- Job: turn a drone's motor carrier from 15° back to 90° forward.
- Driven by a servo with 180° of travel and 0.5 N m at stall, through a 22-tooth pinion of module 0.6, 20° pressure angle, 4 mm wide. The servo can be placed to suit the wheel.
- Sits on a 5.5 mm steel shaft with a 2 mm cross hole, whose axis lies 3 mm from the pinion's nearer face.
- Room round the shaft: 11.8 mm radius across the pinion's width. On the side away from the bearing, a post of the housing stands 5.8 mm from the shaft's axis; it begins 0.6 mm from the pinion's nearer face. A bearing begins 0.6 mm beyond the pinion's far face.
- The carrier needs about 0.14 N m in a hard pull-up; as much torque in hand as the travel allows is welcome.
- Yearly need: 3,000.

The travel sets the ratio. The carrier needs 105° of the servo's 180°, so the gearing may be at most 1.7. With 33 teeth it is 1.5, which gives 120° of travel and 0.75 N m before losses. The tip radius is 10.5 mm and clears the housing by 1.3 mm.

At stall the teeth pass 0.75 N m/9.9 mm = 76 N, or about 85 MPa at the root of a 4 mm face. Aluminium 7075-T6 takes that easily and is light. Hub, tip circle and bore are turned in one chucking so that they run true, and then the teeth are hobbed.

The bearing leaves no room on one side, so the hub, 9.5 mm across and 6 mm long, stands on the other, where it clears the housing's post by 1 mm. A 2 mm pin through its middle drives the shaft. It presses into the hub's 1.98 mm hole and sees about 40 MPa in shear. The 5.52 mm bore slips over the shaft.

The model, in CadQuery:

```python
"""Tilt wheel."""

import math
import cadquery as cq

PIN_PRESS = 1.98
MODULE = 0.6
WHEEL_TEETH = 33
BACKLASH = 0.03
GEAR_W = 4
HUB_D = 9.5
HUB_L = 6
WHEEL_BORE = 5.52


def gear_outline(teeth):
    """Involute teeth of 20 degrees, the first on +x."""
    pitch, angle = MODULE * teeth / 2, math.radians(20)
    base, root, tip = pitch * math.cos(angle), pitch - 1.25 * MODULE, pitch + MODULE

    def half(r):
        roll = math.acos(min(base / r, 1))
        return (math.pi * MODULE / 2 - BACKLASH) / (2 * pitch) + math.tan(angle) - angle - math.tan(roll) + roll

    def at(r, turn):
        return r * math.cos(turn), r * math.sin(turn)

    radii = [root + (tip - root) * i / 5 for i in range(6)]
    step = 2 * math.pi / teeth
    outline = cq.Workplane("XY").moveTo(*at(root, -half(root)))
    for k in range(teeth):
        middle = k * step
        outline = (
            outline
            .spline([at(r, middle - half(r)) for r in radii[1:]], includeCurrent=True)
            .threePointArc(at(tip, middle), at(tip, middle + half(tip)))
            .spline([at(r, middle + half(r)) for r in radii[-2::-1]], includeCurrent=True)
            .threePointArc(at(root, middle + step / 2), at(root, middle + step - half(root)))
        )
    return outline.close()


hub = (
    cq.Workplane("XY")
    .circle(HUB_D / 2)
    .extrude(-HUB_L)
    .faces("<Z")
    .edges()
    .chamfer(0.3)
)
bore = cq.Workplane("XY", origin=(0, 0, -HUB_L)).circle(WHEEL_BORE / 2).extrude(HUB_L + GEAR_W)
pin = cq.Workplane("YZ", origin=(0, 0, -HUB_L / 2)).circle(PIN_PRESS / 2).extrude(HUB_D, both=True)

result = gear_outline(WHEEL_TEETH).extrude(GEAR_W).union(hub).cut(bore).cut(pin)
```
